- A floor robot backs into its dock and takes its charge through two of these, at up to 20 V and 1.5 A.
- Datum: the outer face of the rib behind the robot's rear band, midway along the contact's notch and 1.9 below its top; z points outward.
- Band: 2 thick at the datum and round outside, to a radius of 158, with a notch 28 long and 4.8 high, open below. Its back is cut flat where the contact seats, and the notch's rear edges are relieved by 0.7 to clear a bend. The contact enters from below.
- Behind the band there is room for 16.8 to each side of the datum and 2.8 above it. A rib stands 0.34 behind the band's inner face.
- Dock side: a sprung leaf 8 wide, bent by 2, presses with about 0.7 N. It needs metal 2.6 proud of the band, and the robot may stop several millimetres to one side. The two contacts face 15.5 degrees to the right and left of straight astern, while the leaves face straight out of the dock.
- A lead is soldered on behind the band.
- Surroundings: dust, damp from mopping, repeated rubbing.
- 120,000 a year.

A solid bar would be heavy in brass and would need machining. At 120,000 a year a shell drawn from 0.4 mm strip is the cheaper way, and C260 is the brass for drawing. Nickel plating keeps the rubbed face from tarnishing in damp.

The bar is as long as the notch, 28 mm, and 3.8 mm high, with round ends. That is long enough for an 8 mm leaf with the robot 8 mm off, but the face slants by 15.5 degrees to the leaf. Each millimetre to one side sets one of the two contacts back by 0.28 mm. At 8 mm off that makes 2.2 mm, more than the leaf's bend of 2 mm, and that leaf no longer touches. It touches up to about 7 mm off, and at 5 mm off about 0.2 N is left. The face lies 5 mm above the flange's back, which brings it 2.6 mm out of the band. A 1.5 mm radius round the top lets the leaf ride up without catching.

The flange does the holding. Ears of 2.5 mm at each end bear on the band's back, and a 0.9 mm rim along the sides bears on the rib. The 0.4 mm flange is pressed into that 0.34 mm gap, so the leaf can't push the contact out of line. The inner ear also takes the soldered lead.

CAD program (build123d, mm):

```python
"""Charging contact. A drawn brass bar with round ends, which stands proud of the band."""

from math import atan2, degrees, dist
from build123d import *

DRAFT = 1
SKIRT_R = 158
CONTACT_L = 28
CONTACT_H = 3.8
CONTACT_PROUD = 2.6
CONTACT_ROUND = 1.5
CONTACT_T, CONTACT_SEAT, CONTACT_EAR, CONTACT_RIM, CONTACT_BEND = 0.4, 156, 2.5, 0.9, 0.6  # its flange lies behind the band


def bearing_to(a, b):
    return degrees(atan2(b[1] - a[1], b[0] - a[0]))


def both(*points):
    """The points and their mirror images on the left."""
    return [(side * p[0], *p[1:]) for p in points for side in (1, -1)]


def tiles(w, h, *places, r=0):
    """Rectangles centred on the places (x, y) or (x, y, angle)."""
    with BuildSketch() as s:
        with Locations(*(Location(p[:2], p[2] if len(p) > 2 else 0) for p in places or [(0, 0)])):
            RectangleRounded(w, h, r) if r else Rectangle(w, h)
    return s.sketch


def link(a, b, d):
    """A slot of width d between two centres."""
    with BuildSketch() as s:
        with Locations(((a[0] + b[0]) / 2, (a[1] + b[1]) / 2)):
            SlotCenterToCenter(dist(a, b), d, rotation=bearing_to(a, b))
    return s.sketch


def drafted(sketch, z0, z1, draft=DRAFT, on=Plane.XY):
    """Solids that have the sketch's outline at z0 and narrow by the draft toward z1."""
    solids, way = [], 1 if z1 > z0 else -1
    for face in sketch.faces():
        solid = Solid.extrude(face.moved(Pos(0, 0, z0)), (0, 0, z1 - z0))
        if draft:
            sides = [f for f in solid.faces() if abs(f.normal_at().Z) < 0.5]
            solid = solid.draft(sides, Plane((0, 0, z0), z_dir=(0, 0, way)), draft)
        solids.append(solid.moved(on.location))
    return solids


def pad(sketch, z0, z1, draft=DRAFT, on=Plane.XY):
    add(drafted(sketch, z0, z1, draft, on))


def contact_form(inset, rim):
    """The outside of the contact, or with an inset its inside: a rounded bar on a block of that outline. The flange's back lies at z = 0."""
    face, top = CONTACT_T - inset, SKIRT_R + CONTACT_PROUD - CONTACT_SEAT + CONTACT_T - inset
    with BuildPart() as form:
        pad(rim, face, -3, 0)
        pad(link(*both(((CONTACT_L - CONTACT_H) / 2, 0)), CONTACT_H - 2 * inset), face, top, 0)
        fillet(form.edges().group_by(Axis.Z)[-1], CONTACT_ROUND - inset)
        fillet(form.faces().filter_by(Plane.XY).sort_by(Axis.Z)[1].inner_wires()[0].edges(), CONTACT_BEND + inset)
    return form.part


with BuildPart() as contact:
    add(contact_form(0, tiles(CONTACT_L + 2 * CONTACT_EAR, CONTACT_H + 2 * CONTACT_RIM, r=1)))
    add(contact_form(CONTACT_T, tiles(2 * CONTACT_L, CONTACT_L)), mode=Mode.SUBTRACT)

result = contact.part
```
